Design the housing that turns in a robot's elbow and carries the forearm. Datum: the elbow axis is x = z = 0, y runs along it, z toward the forearm, in mm.

- **Gear side:** the output flange bears at y = 23.5. It is 110 wide, with a 92 pilot and twelve M4 screws on a 102 circle. Peak torque is 204 N m.
- **Other side:** a bearing stub bolts to a flat at y = −45.5, with a 94 flange, a 74 pilot and four M4 screws on an 82 circle.
- **Arm:** its prongs stand at y = ±53.5. A 140 seal presses into each of your flanks, with its floor at y = ±49.5.
- **Forearm:** joint face z = 110, four M6 bolts at x −61 and 21, y ±39, and 5 mm pins at x −20, y ±44.
- **Hose holder:** lies at z = 68, with M5 screws at x −33, y 23.5 and 33.
- **Roll motor (J4):** 40 square with 11.7 cut off each corner at 45°, it hangs from the forearm into your housing, down to z = 74. Its axis is x = 10, y = 0, and it slides 1.5 each way along x to tension its belt.
- **Rear pad:** 72 × 16, it lies on a flat at x = −73.5, z = 51, with M4 screws at y ±30.
- **Zero gauge:** a 4 mm pin goes through the arm into your flank on the stub's side, at x = z = 40.
- **Earth:** an M4 screw at x −60, y −12, z 103, driven from the forearm's side.

Wiring enters through the stub and leaves along x = −20. We build 1,500 a year.

Gear, bearing and forearm all meet in this piece, and wiring has to pass through it, so it is a hollow casting with accurate bores. I use A356 in a gravity die with a sand core, heat treated to T6 and milled from four sides.

The walls are 8 mm, but about 5.5 at the front of the joint face, where the roll motor needs room to slide, and about 6 under the seals. The gear bolts to an 8 mm web inside the barrel. At the peak each M4 screw's share is 204 / (12 × 0.051) = 333 N, across the screw. Friction carries it: at 0.15 that takes 333 / 0.15 = 2.2 kN of clamp, and a class 12.9 screw tightened to 4.5 N m gives about 4.5 / (0.2 × 0.004) = 5.6 kN. For that clamp the web gives it nearly two diameters of thread. The web is open in the middle, so the core holds together and the gear's hub has room.

The pilot for the stub is bored from the gear's side, in line with the gear's own, so that both ends of the hinge share one axis. A milled ring on each flank, at y = ±52, stays 1.5 mm off the prongs and holds its seal in a bore 2.5 mm deep.

At the forearm joint, 19 mm bosses hold M6 threads 18 mm deep. Further bosses carry the hose holder and an earth screw.

The part in build123d (millimetres):

```python
"""Elbow housing."""

import math
from collections import namedtuple
from functools import cache
from build123d import *

SHOULDER_X = 30
SHOULDER_Z = 395
UPPER_ARM = 445
ROLL_X = -20
FOREARM = 430
X, Y, Z = Vector(1, 0, 0), Vector(0, 1, 0), Vector(0, 0, 1)
FOREARM_ROWS = [(0, -76, 76, 35, 3.5, 51.5, 0.3, 0), (25, -76, 72, 39, 5, 51.5, 0.3, 0), (55, -76, 57, 44, 9, 51.5, 0.3, 0),
                (80, -76, 44, 44, 11, 51.5, 0.3, 0), (110, -76, 38, 44, 12, 51.5, 0.3, 0), (200, -76, 37.5, 44, 12, 51.5, 0.3, 0),
                (296, -76, 36, 44, 12, 51.5, 0.3, 0)]
CREASE, FULLNESS = 0.12, 0.875  # the blend at a crease as a share of its flanks; the weight that makes a flank an arc
STOCK, END_STOCK, END_DRAFT = 1.5, 2.5, 0.75  # on cast faces that are machined; on those that stand along the pull of the die
FAR = 600
GAUGE = 4
GAUGE_AT = (40, 40)
DECK_Z = 150
CHEEK_Y = 66
SEAL_D = {2: 162, 3: 140}
PRONG_Y = 53.5
FOREARM_WALL = 8
ELBOW_END = 110
ELBOW_RING_R, ELBOW_RING_Y, ELBOW_SEAL_Y = 73, 52, 49.5  # a milled ring on each side, and the floor of the seal's bore in it
TIE_BOLTS = [(ROLL_X + x, y) for x in (-41, 41) for y in (-39, 39)]
FOREARM_DOWELS = [(ROLL_X, -44), (ROLL_X, 44)]
ARM_PADS, ARM_PAD_SIZE, ARM_PAD_END, ARM_PAD_X, ARM_PAD_PITCH = (51, 216), (72, 16, 3), 11.5, -73.5, 60
NOSE_Z = 38.5
Gear = namedtuple("Gear", "size d spline_d spline_h flange_h pilot_d pilot_h flange_pcd spline_pcd screw flange_n spline_n shaft bore stickout grams")
GEARS = {"32": Gear(32, 142, 110, 16, 20, 120, 5, 132, 100, 5, 12, 16, 45, 36, 11, 3600),
         "25": Gear(25, 110, 85, 14, 18, 92, 5, 102, 77, 4, 12, 16, 38, 29, 11, 1900),
         "17": Gear(17, 80, 60, 11, 15, 66, 4, 74, 54, 3, 8, 12, 25, 19, 8, 850),
         "17 flat": Gear(17, 80, 62, 8.5, 10, 80, 0, 74, 54, 3, 6, 6, 0, 15, 0, 450)}  # it has neither shaft nor covers
GEAR = {1: GEARS["32"], 2: GEARS["32"], 3: GEARS["25"], 4: GEARS["17"], 5: GEARS["17 flat"]}
Motor = namedtuple("Motor", "watts square pcd pilot screw flange stator brake encoder shaft grams")
MOTOR = {1: Motor(750, 90, 100, 80, 5, 8, 58, 32, 21, 14, 3100), 2: Motor(750, 60, 70, 50, 4, 6, 102, 33, 21, 14, 2800),
         3: Motor(400, 60, 70, 50, 4, 6, 62, 33, 21, 14, 1700), 4: Motor(150, 40, 46, 30, 3, 5, 63, 31, 21, 8, 780),
         5: Motor(80, 40, 46, 30, 3, 5, 42, 31, 21, 8, 650), 6: Motor(80, 38, 30, 22, 3, 8, 43, 15, 16, 6, 430)}
Belt = namedtuple("Belt", "pitch teeth line_depth groove_r groove_depth tip_round width back rim_d rim_t seat plate key screw")
HTD5, HTD3 = Belt(5, 32, 0.57, 1.56, 2.16, 0.5, 9, 1.6, 54, 1.5, 6, 4, 5, 5), Belt(3, 28, 0.38, 0.91, 1.28, 0.3, 6, 1.2, 29, 1, 3.5, 3, 2, 3)
BELT = {1: HTD5._replace(plate=5), 2: HTD5, 3: HTD5, 4: HTD3, 5: HTD3}
BELT_LENGTH = {1: 300, 2: 465, 3: 540, 4: 144, 5: 237}
GEAR_TEETH = {j: 40 if j == 2 else b.teeth for j, b in BELT.items()}
SPANS = {j: BELT_LENGTH[j] - b.pitch * (GEAR_TEETH[j] + b.teeth) / 2 for j, b in BELT.items()}
CENTRES = {j: (SPANS[j] + math.sqrt(SPANS[j] ** 2 - 2 * (b.pitch * (GEAR_TEETH[j] - b.teeth) / math.pi) ** 2)) / 4 for j, b in BELT.items()}
SPLINE_AT = {1: Plane((0, 0, DECK_Z), -X, -Z), 2: Plane((SHOULDER_X, CHEEK_Y + 2, SHOULDER_Z), -Z, Y), 3: Plane((0, PRONG_Y + 2, UPPER_ARM), -Z, Y),
             4: Plane((ROLL_X, 0, 212), X, -Z), 5: Plane((0, 39.5, 0), X, Y)}  # in the link before
FLANGE_AT = {1: Plane((0, 0, DECK_Z), Y, -Z), 2: Plane((0, CHEEK_Y + 2, 0), X, Y), 3: Plane((0, PRONG_Y + 2, 0), X.rotate(Axis.Y, 75), Y),
             4: Plane((0, 0, SPLINE_AT[4].origin.Z - FOREARM), X, -Z), 5: Plane(SPLINE_AT[5].origin, Z, Y)}  # the same place in the link that turns
MOTOR_AT = {1: Plane((-CENTRES[1], 0, DECK_Z - 34), X, Z),
            2: Plane((SHOULDER_X - 34, CHEEK_Y + 10, SHOULDER_Z - math.sqrt(CENTRES[2] ** 2 - 34 ** 2)), Z, Y),
            3: Plane((-10, PRONG_Y + 10, UPPER_ARM - math.sqrt(CENTRES[3] ** 2 - 10 ** 2)), Z, Y),
            4: Plane((ROLL_X + CENTRES[4], 0, 189), -X, Z), 5: Plane((0, 40.5, -CENTRES[5]), Z, Y), 6: Plane((0, 0, NOSE_Z), X, Z)}
TAKE_UP = 1.5
STUB_D = 94
STUB_PCD = 82
STUB_PILOT = (74, 68, 4)
CLEARANCE = {2.5: 2.9, 3: 3.4, 4: 4.5, 5: 5.5, 6: 6.6, 8: 9}
PITCH = {2.5: 0.45, 3: 0.5, 4: 0.7, 5: 0.8, 6: 1, 8: 1.25, 10: 1.5, 14: 1, 16: 1, 52: 0.75}


def slab(x=(-FAR, FAR), y=(-FAR, FAR), z=(-FAR, FAR)):
    (x0, x1), (y0, y1), (z0, z1) = sorted(x), sorted(y), sorted(z)
    return Solid.make_box(x1 - x0, y1 - y0, z1 - z0, Plane((x0, y0, z0)))


def rod(d, at, axis, start, end, draft=0):
    """A round bar along axis, from start to end past the point at; with draft it narrows toward its end."""
    plane = Plane(Vector(at) + axis * start, z_dir=axis * math.copysign(1, end - start))
    length = abs(end - start)
    if draft:
        return Solid.make_cone(d / 2, d / 2 - length * math.tan(math.radians(draft)), length, plane)
    return Solid.make_cylinder(d / 2, length, plane)


def at_x(x, spots):
    return [Vector(x, s[0], s[1]) for s in spots]


def at_y(y, spots):
    return [Vector(s[0], y, s[1]) for s in spots]


def at_z(z, spots):
    return [Vector(s[0], s[1], z) for s in spots]


def on(plane, z, spots=((0, 0),)):
    return [plane.from_local_coords((s[0], s[1], z)) for s in spots]


def circle_of(pcd, angles):
    """Places on a bolt circle: at those angles, or so many evenly spaced and straddling x."""
    if isinstance(angles, int):
        angles = [(k + 0.5) * 360 / angles for k in range(angles)]
    return [(pcd / 2 * math.cos(math.radians(a)), pcd / 2 * math.sin(math.radians(a))) for a in angles]


def oblong(u0, u1, v0, v1, r=0):
    return [(u0, v0, r), (u1, v0, r), (u1, v1, r), (u0, v1, r)]


def grown(corners, by):
    """An anticlockwise outline moved outward."""
    out = []
    for a, b, c in zip(corners[-1:] + corners, corners, corners[1:] + corners):
        u, v = Vector(b[0] - a[0], b[1] - a[1]).normalized(), Vector(c[0] - b[0], c[1] - b[1]).normalized()
        shift = (u + v).cross(Z) * (by / (1 + u.dot(v)))
        out.append((b[0] + shift.X, b[1] + shift.Y, b[2] and max(b[2] + by * math.copysign(1, u.cross(v).Z), 0.5)))
    return out


def outline(place, level, corners):
    """A closed wire through (u, v, corner radius), laid at that level by at_x, at_y or at_z."""
    points, bends = place(level, corners), []
    for a, b, c, corner in zip(points[-1:] + points, points, points[1:] + points, corners):
        u, v, r = (a - b).normalized(), (c - b).normalized(), corner[2]
        half = math.acos(u.dot(v)) / 2
        bends.append((b + u * (r / math.tan(half)), b + (u + v).normalized() * (r / math.sin(half) - r), b + v * (r / math.tan(half))))
    edges = []
    for bend, following, corner in zip(bends, bends[1:] + bends, corners):
        if corner[2]:
            edges.append(Edge.make_three_point_arc(*bend))
        if (following[0] - bend[2]).length > 1e-6:
            edges.append(Edge.make_line(bend[2], following[0]))
    return Wire(edges)


def prism(place, corners, start, end, draft=0):
    """An outline drawn from one level to another; with draft it narrows toward its end."""
    if draft:
        shrink = abs(end - start) * math.tan(math.radians(draft))
        return Solid.make_loft([outline(place, start, corners), outline(place, end, grown(corners, -shrink))], ruled=True)
    return Solid.extrude(Face(outline(place, start, corners)), place(end - start, [(0, 0)])[0])


def past(level, way, parting=0):
    """What lies beyond the stock on an end face. The dies open along y, so the stock is thickest at their parting."""
    sign, drop = way.dot(X + Z), 200 * math.tan(math.radians(END_DRAFT))
    ridge = [(parting - 200, END_STOCK - drop), (parting, END_STOCK), (parting + 200, END_STOCK - drop), (parting + 200, FAR), (parting - 200, FAR)]
    if way.X:
        return prism(at_z, [(level + sign * h, y, 0) for y, h in ridge], -FAR, FAR)
    return prism(at_x, [(y, level + sign * h, 0) for y, h in ridge], -FAR / 2, FAR / 2)


def turned(profile):
    """The half section (radius, z) of a round piece."""
    return Face(Wire.make_polygon([(r, 0, z) for r, z in profile]))


def eased(rows, step):
    """Rows at even steps, on curves that pass through the given ones and don't overshoot them."""
    rates = [[(v - u) / (b[0] - a[0]) for u, v in zip(a, b)] for a, b in zip(rows, rows[1:])]
    ends = [[1, *[math.tan(math.radians(row[7]))] * 2, 0, 0, 0, 0, 0] for row in (rows[0], rows[-1])]
    slopes = [ends[0], *([2 * p * q / (p + q) if p * q > 0 else 0 for p, q in zip(a, b)] for a, b in zip(rates, rates[1:])), ends[1]]
    count = round((rows[-1][0] - rows[0][0]) / step)
    for i in range(count + 1):
        z = rows[0][0] + (rows[-1][0] - rows[0][0]) * i / count
        k = max(n for n in range(len(rates)) if rows[n][0] <= z)
        h = rows[k + 1][0] - rows[k][0]
        t = (z - rows[k][0]) / h
        yield [(1 + 2 * t) * (1 - t) ** 2 * a + t * (1 - t) ** 2 * h * p + t * t * (3 - 2 * t) * b + t * t * (t - 1) * h * q
               for a, b, p, q in zip(rows[k], rows[k + 1], slopes[k], slopes[k + 1])]


def skin(rows, wall=0, round_start=False, round_end=False, step=16):
    """A limb lofted through its rows, or with wall the room in it. A section has four crowned flanks and four blended creases; a round end is its last section revolved."""
    planes, wires = [], []
    for z, x0, x1, full, inset, crease, crown, lean in eased(rows, step):
        w, apex = (x1 - x0) / 2, crease + crown * (1 + 1 / FULLNESS)
        half = [(w, full, 0), (w - inset, crease, 0), (0, apex, 0), (inset - w, crease, 0), (-w, full, 0)]
        poles = [(w - wall, 0), *(p[:2] for p in grown(half + [(-x, -y, 0) for x, y, _ in half], -wall)[:5]), (wall - w, 0)]
        knots = [0, 0, 0, 1, 1 + CREASE, 2 + CREASE, 2 + 2 * CREASE, *[3 + 2 * CREASE] * 3]
        planes.append(Plane(Pos((x0 + x1) / 2, 0, z) * Rot(0, lean, 0)))
        wires.append(Wire([Edge.make_bspline(on(planes[-1], 0, [(s * x, s * y) for x, y in poles]), knots, 2, [1, FULLNESS] * 3 + [1]) for s in (1, -1)]))
    limb = Solid.make_loft(wires)
    for wanted, k, way in ((round_start, 0, Y), (round_end, -1, -Y)):
        if wanted:
            front = Face(wires[k]).split(Plane(planes[k].origin, z_dir=planes[k].x_dir))
            limb = limb.fuse(Solid.revolve(front, 180, Axis(planes[k].origin, way)))
    return limb


@cache
def forearm_skin(wall=0):
    return skin(FOREARM_ROWS, wall, True)


def less(shape, *tools):
    """The largest solid that is left when the tools are taken away one by one."""
    for tool in tools:
        shape = max(shape.cut(tool).solids(), key=lambda s: s.bounding_box(optimal=False).diagonal)
    return shape


def plus(shape, *others):
    for other in others:
        shape = shape.fuse(other).solid()
    return shape


def within(shape, bounds):
    return shape.intersect(bounds).solids()[0]


Cut = namedtuple("Cut", "kind axis spots size depth through", defaults=(False,))


def faced(axis, level, corners=oblong(-FAR, FAR, -FAR, FAR), height=END_STOCK + 1):
    """A flat at that level, within an outline."""
    place = at_x if axis.X else at_y if axis.Y else at_z
    return Cut("face", axis, place(level, corners), outline(place, level, corners), height)


def seat(axis, floors, d, height):
    """Round flats and counterbores, from their floors up."""
    return Cut("seat", axis, floors, d, height)


def bored(axis, mouths, d, depth, through=False):
    """H7 bores; a blind one has a lead-in."""
    return Cut("bore", axis, mouths, d, depth, through)


def reamed(axis, mouths, d, depth, through=False):
    return Cut("ream", axis, mouths, d, depth, through)


def tapped(axis, mouths, d, depth, through=False):
    return Cut("tap", axis, mouths, d, depth, through)


LEAD_IN, TAP_RUN_OUT, REAM_RUN_OUT, SINK = 0.5, 2, 1, 2.3  # mm, pitches, mm, diameters


def machine(cuts):
    """Takes the features out of the part that is being built."""
    for kind, axis, spots, d, depth, through in cuts:
        if kind == "face":
            add(Solid.extrude(d if isinstance(d, Face) else Face(d), axis * depth), mode=Mode.SUBTRACT)
            continue
        r, top = d / 2, 0.6
        if kind == "seat":
            wall = [(r, depth), (r, 0)]
        elif kind == "bore" and not through:
            wall = [(r + LEAD_IN, top), (r + LEAD_IN, 0), (r, -LEAD_IN), (r, -depth)]
        elif kind == "sink":
            wall = [(SINK * r, top), (SINK * r, 0), (CLEARANCE[d] / 2, CLEARANCE[d] / 2 - SINK * r), (CLEARANCE[d] / 2, -depth)]
        elif through or kind == "drill":
            wall = [(r, top), (r, -depth)]
        else:
            core, deeper = (r - PITCH[d] / 2, TAP_RUN_OUT * PITCH[d]) if kind == "tap" else (r - 0.1, REAM_RUN_OUT)
            wall = [(r, top), (r, -depth), (core, -depth), (core, -depth - deeper)]
        tool = Solid.revolve(turned([(0, wall[0][1]), *wall, (0, wall[-1][1])]), 360, Axis.Z)
        add([Plane(spot, z_dir=axis).location * tool for spot in spots], mode=Mode.SUBTRACT)


def flange_z(gear):
    return -gear.spline_h - gear.flange_h


def motor_length(j):
    return MOTOR[j].stator + MOTOR[j].brake + MOTOR[j].encoder


def flange_seat(j, depth, through=True):
    """Where a link sits on the output flange of its own axis: flat, pilot bore and tapped holes."""
    plane, gear = FLANGE_AT[j], GEAR[j]
    return [seat(plane.z_dir, on(plane, flange_z(gear)), gear.d + 2, END_STOCK + 0.5),
            bored(plane.z_dir, on(plane, flange_z(gear)), gear.pilot_d, gear.pilot_h + 0.5),
            tapped(plane.z_dir, on(plane, flange_z(gear), circle_of(gear.flange_pcd, gear.flange_n)), gear.screw, depth, through)]


def stub_print(y):
    """The core leaves through the stub's opening, and takes most of its recess along."""
    return [rod(STUB_PILOT[0] - 2, Y * y, -Y, -24, 0, 2), rod(STUB_D - 2 * STOCK, Y * y, -Y, STOCK - 7, 20, 2)]


def stub_seat(y):
    """Recess and tapped holes for a bearing stub whose flange ends at y. Its pilot is bored from the gear's side, in line with the gear's."""
    return [seat(-Y, [Y * (y + 7)], STUB_D + 1, 6), tapped(-Y, at_y(y + 7, circle_of(STUB_PCD, 4)), 4, 9, True), bored(Y, [Y * (y + 15)], STUB_PILOT[0], 10, True),
            reamed(-Y, at_y(y + 2, [GAUGE_AT]), GAUGE, 9, True)]


def gear_web(j, thick, top):
    """The wall inside a barrel that carries the gear, and the cross wall that ties it to the side."""
    y = FLANGE_AT[j].origin.Y + flange_z(GEAR[j])
    web = prism(at_x, [(y - thick, -FAR, 0), (y + STOCK, -FAR, 0), (y + STOCK, top, 4), (100, top, 0), (100, top + 6, 0), (y - thick, top + 6, 8)], -FAR, FAR)
    return less(web, rod(GEAR[j].pilot_d - 10, (0, 0, 0), Y, 0, y + 10))


def arm_pad_outline(z, by=0):
    (long, wide, _), end = ARM_PAD_SIZE, ARM_PAD_END / 2
    half = [(-long / 2, -end, end), (0, -wide / 2, 200), (long / 2, -end, end)]
    return grown([(way * y, z + way * v, r) for way in (1, -1) for y, v, r in half], by)


def arm_pad_screws(z):
    return [(-ARM_PAD_PITCH / 2, z), (ARM_PAD_PITCH / 2, z)]


def arm_pad_seat(z):
    return [faced(-X, ARM_PAD_X, arm_pad_outline(z, 0.3), 4), tapped(-X, at_x(ARM_PAD_X, arm_pad_screws(z)), 4, 8)]


def arm_pad_backing(z):
    return prism(at_x, arm_pad_outline(z, 1), ARM_PAD_X + 12, -100)


def motor_relief(half):
    """The front wall is thinner where the J4 motor slides out to tension its belt."""
    return MOTOR_AT[4].location * prism(at_z, oblong(-MOTOR[4].square / 2 - TAKE_UP - 1, 0, -half, half, 7), -motor_length(4) - 4, 4)


HOSE_BAR_X = -33
HOSE_BAR_Z = 68
HOSE_BAR_PORTS, HOSE_BAR_SCREWS = ([(HOSE_BAR_X, y) for y in row] for row in ((-6.5, 6.5), (23.5, 33)))
ELBOW_EARTH = (-60, -12, ELBOW_END - 7)  # the forearm is earthed through its bare joint face and four bolts


@cache
def elbow_housing_outside():
    rings = [rod(2 * ELBOW_RING_R + 2, (0, 0, 0), way, ELBOW_RING_Y - 22, ELBOW_RING_Y + STOCK, 3) for way in (Y, -Y)]
    return plus(less(forearm_skin(), past(ELBOW_END, Z)), *rings)


@cache
def elbow_housing_core():
    room = less(forearm_skin(FOREARM_WALL), slab(z=(ELBOW_END + 22, FAR)), gear_web(3, 8, 60),
                rod(STUB_D + 8, (0, 0, 0), Y, 16 - PRONG_Y, -100), arm_pad_backing(ARM_PADS[0]), Pos(ELBOW_EARTH) * prism(at_z, oblong(-20, 6, -6, 6, 5), -8, STOCK),
                prism(at_z, oblong(HOSE_BAR_X - 6, HOSE_BAR_X + 6, 18, 39, 5), HOSE_BAR_Z - 7, HOSE_BAR_Z + STOCK),
                *(rod(19, p, Z, -18, 30) for p in at_z(ELBOW_END, TIE_BOLTS)), *(rod(11, p, Z, -11, 30) for p in at_z(ELBOW_END, FOREARM_DOWELS)))
    return plus(room, within(motor_relief(17), slab(z=(0, ELBOW_END + 20))), rod(GEAR[3].d + 6, (0, 0, 0), Y, 38, PRONG_Y + 18, 2), *stub_print(1 - PRONG_Y))


ELBOW_HOUSING_CUTS = [*(cut for way in (Y, -Y) for cut in (seat(way, [way * ELBOW_RING_Y], 2 * ELBOW_RING_R + 4, STOCK + 1), bored(way, [way * ELBOW_RING_Y], SEAL_D[3], ELBOW_RING_Y - ELBOW_SEAL_Y))),
                      *flange_seat(3, 8.5), *stub_seat(1 - PRONG_Y), seat(Z, [Vector(ELBOW_EARTH)], 14, STOCK + 1), tapped(Z, [Vector(ELBOW_EARTH)], 4, 8.5, True),
                      seat(Z, at_z(HOSE_BAR_Z, HOSE_BAR_SCREWS), 18, STOCK + 1), tapped(Z, at_z(HOSE_BAR_Z, HOSE_BAR_SCREWS[:1]), 5, 9), tapped(Z, at_z(HOSE_BAR_Z, HOSE_BAR_SCREWS[1:]), 5, 8.5, True),
                      faced(Z, ELBOW_END), tapped(Z, at_z(ELBOW_END, TIE_BOLTS), 6, 18.5, True), reamed(Z, at_z(ELBOW_END, FOREARM_DOWELS), 5, 7), *arm_pad_seat(ARM_PADS[0])]

with BuildPart() as part:
    add(elbow_housing_outside())
    add(elbow_housing_core(), mode=Mode.SUBTRACT)
    machine(ELBOW_HOUSING_CUTS)

result = part.part
```
